- Outer face of a robotic mower's drive wheel. It holds the tyre on the rim, and it is what the buyer sees.
- Datum: the flat outer face of the wheel's web, with z outward.
- Hub: a ring 39 mm across stands out of the web in the middle. The wheel nut inside it must stay reachable.
- Tyre: its rubber bead lies in a step at the web's edge, from 172 to 187 mm across, and stands 0.4 mm proud of the web. It has to be pressed flush all round. Outside 187 mm the tyre's shoulder rises.
- Screws: five pilots for 4.2 mm thread-forming screws on a 146 mm circle, one straight up.
- Load: 49 N sideways at the tread, trying to roll the tyre off.
- Sun, mud, knocks against edging stones. 16,000 a year.

Pressing the bead flush needs a stiff ring close to the rim, and sunlight on a visible face asks for ASA. It is moulded with a straight pull.

The disc is 186 mm across and 3.5 mm thick, and flat behind. It overlaps the bead by about 7 mm, and the five screws draw it down toward the web. To meet the web all round, it has to squeeze the rubber by 0.4 mm. A thin ring would bow between screws 86 mm apart, so the full thickness runs out to 166 mm across. From there the face curves down to 1.5 mm at the edge.

That is not stiff enough: as drawn, the disc does not press the bead flush all round. The bead is 4.4 mm thick, and at about 4 MPa for the rubber the squeeze takes 4 × 0.4 / 4.4 × 6.9 = 2.5 N per mm of rim. Over each window the ring spans about 72 mm, with a second moment of area of about 36 mm⁴. In ASA of 2200 MPa, even with fixed ends, that load would bow it by 2.5 × 72⁴ / (384 × 2200 × 36) = 2.2 mm. So the rim rides up on the rubber there, by nearly the whole 0.4 mm. A stiffer disc is no sound cure. To bow by only 0.1 mm under that load, the ring would need 22 times the second moment of area, and so 2.8 times the thickness: about 10 mm of ASA, which would sink and warp in the mould. Cast in aluminium of 71,000 MPa, the ring as drawn would still bow by 2.2 × 2200 / 71000 = 0.07 mm, and its spokes would give as well. A lower bead that still stood proud would lift the rim too, only less. Before the disc is made, the tyre's bead must be lowered by 0.4 mm, to 4 mm thick and level with the web, with its tolerance all downward. No rubber would then stand up to lift the rim, and the disc would fit without a change. That is asked of the tyre's designer, but it also changes the bead that the brief sets, so the lead engineer has to decide it. Until the tyre is changed, the need is missed. The overlap still holds the tyre: even if all 49 N bear on the ring at the middle of one window, they bow it by 49 × 72³ / (192 × 2200 × 36) = 1.2 mm, and the bead reaches 7 mm under it.

The middle hole is 39.4 mm, so the hub centres the disc and the nut stays open to a socket.

Five windows lie between the screws and leave spokes at least 12 mm wide. Their sides are bevelled outward, which also releases them from the mould. The screw heads sit in 1.5 mm deep seats, with 2 mm of plastic under them.

The part in FreeCAD (millimetres):

```python
"""Wheel disc."""

import math
import FreeCAD as App
import Part
from FreeCAD import Vector

SCREW_CLEAR = 4.6
DISC_R = 93
DISC_THICK = 3.5
DISC_SCREW_R = 73
SPOKES = 5
HUB_R = 19.5
WINDOW_R, WINDOW_AT, WINDOW_OUT = 33, 67.5, 80


def polar(r, degrees):
    return r * math.cos(math.radians(degrees)), r * math.sin(math.radians(degrees))


def disc_screws():
    return [polar(DISC_SCREW_R, 90 + 360 / SPOKES * k) for k in range(SPOKES)]


def window_wire(r, out, z):
    """The outline shared by a circle of radius r at the window and one of radius out at the axis."""
    y = -(out**2 - r**2 + WINDOW_AT**2) / (2 * WINDOW_AT)
    x = math.sqrt(out**2 - y**2)
    left, right = Vector(-x, y, z), Vector(x, y, z)
    outer = Part.Arc(left, Vector(0, -out, z), right).toShape()
    inner = Part.Arc(right, Vector(0, r - WINDOW_AT, z), left).toShape()
    return Part.Wire([outer, inner])


def make_wheel_disc():
    opening = window_wire(WINDOW_R - 1.5, WINDOW_OUT - 1.5, 0)
    mouth = window_wire(WINDOW_R + 0.5, WINDOW_OUT + 0.5, DISC_THICK)
    bevelled = Part.makeLoft([opening, mouth], True, True)

    # The rim's arc leaves the flat top tangentially
    start = Vector(WINDOW_OUT + 3, 0, DISC_THICK)
    end = Vector(DISC_R, 0, 1.5)
    run, drop = end.x - start.x, start.z - end.z
    radius = (run**2 + drop**2) / (2 * drop)
    half = math.asin(run / radius) / 2
    middle = start + Vector(radius * math.sin(half), 0, -radius * (1 - math.cos(half)))
    rim = Part.Arc(start, middle, end).toShape()
    points = [
        end,
        Vector(DISC_R, 0, 0),
        Vector(HUB_R + 0.2, 0, 0),
        Vector(HUB_R + 0.2, 0, 2),
        Vector(HUB_R + 1.4, 0, DISC_THICK),
        start,
    ]
    sides = [Part.LineSegment(a, b).toShape() for a, b in zip(points, points[1:])]
    profile = Part.Face(Part.Wire([rim] + sides))
    disc = profile.revolve(Vector(0, 0, 0), Vector(0, 0, 1), 360)

    for k in range(SPOKES):
        disc = disc.cut(bevelled.rotated(Vector(0, 0, 0), Vector(0, 0, 1), 360 / SPOKES * k))
    for x, y in disc_screws():
        disc = disc.cut(Part.makeCylinder(SCREW_CLEAR / 2, DISC_THICK + 2, Vector(x, y, -1)))
        disc = disc.cut(Part.makeCylinder(4.6, 1.5 + 1, Vector(x, y, DISC_THICK - 1.5)))
    return disc


result = make_wheel_disc()
Part.show(result)
```
